A robot arm's joint housing is closed by a plastic cap, and this part seals the seam against splashes and dust. The housing is a tube of 120 mm outside and 110 mm inside diameter, cut off at 12° to its cross-section, so its flat rim is slightly oval. With the cap screwed down, 1.35 mm is left between cap and rim. The cap's edge is 2 mm thick and stands over the outer part of the rim. The cap comes off for repairs, and the seal should stay on the housing. Three are needed each year.

The cap is plastic and held by a few screws, so the seal must be soft. Closed-cell foam 2 mm thick is squeezed to 1.35 mm, by about a third, and lets no water through its cells.

The slanting cut stretches the rim by 2.7 mm in one direction. The gasket follows it with two half circles joined by short straights: 119.4 × 122.1 mm outside and 110.6 × 113.3 mm inside. Its edges stay about 0.3 mm within the rim at the sides, so it neither shows outside nor hangs into the housing.

That leaves a ring 4.4 mm wide, enough to be glued to the rim. The cap's edge squeezes only the outer part of it, at least 1.7 mm wide all round. Laser cutting from sheet needs no die, which suits three pieces.

The part in CadQuery (millimetres):

```python
"""Large cap gasket."""

from math import cos, radians
import cadquery as cq

RIM_TILT = 12
LARGE = dict(r=60, wall=5)
GASKET_T = 2


def make_cap_gasket(r, wall):
    """Foam on the housing's slanted rim, drawn free; the cap squeezes it by a third"""
    longer = 2 * r * (1 / cos(radians(RIM_TILT)) - 1)
    outer, inner = r - 0.3, r - wall + 0.3
    return (
        cq.Workplane("XY")
        .slot2D(round(2 * outer + longer, 1), 2 * outer)
        .slot2D(round(2 * inner + longer, 1), 2 * inner)
        .extrude(GASKET_T)
    )


result = make_cap_gasket(**LARGE)
```
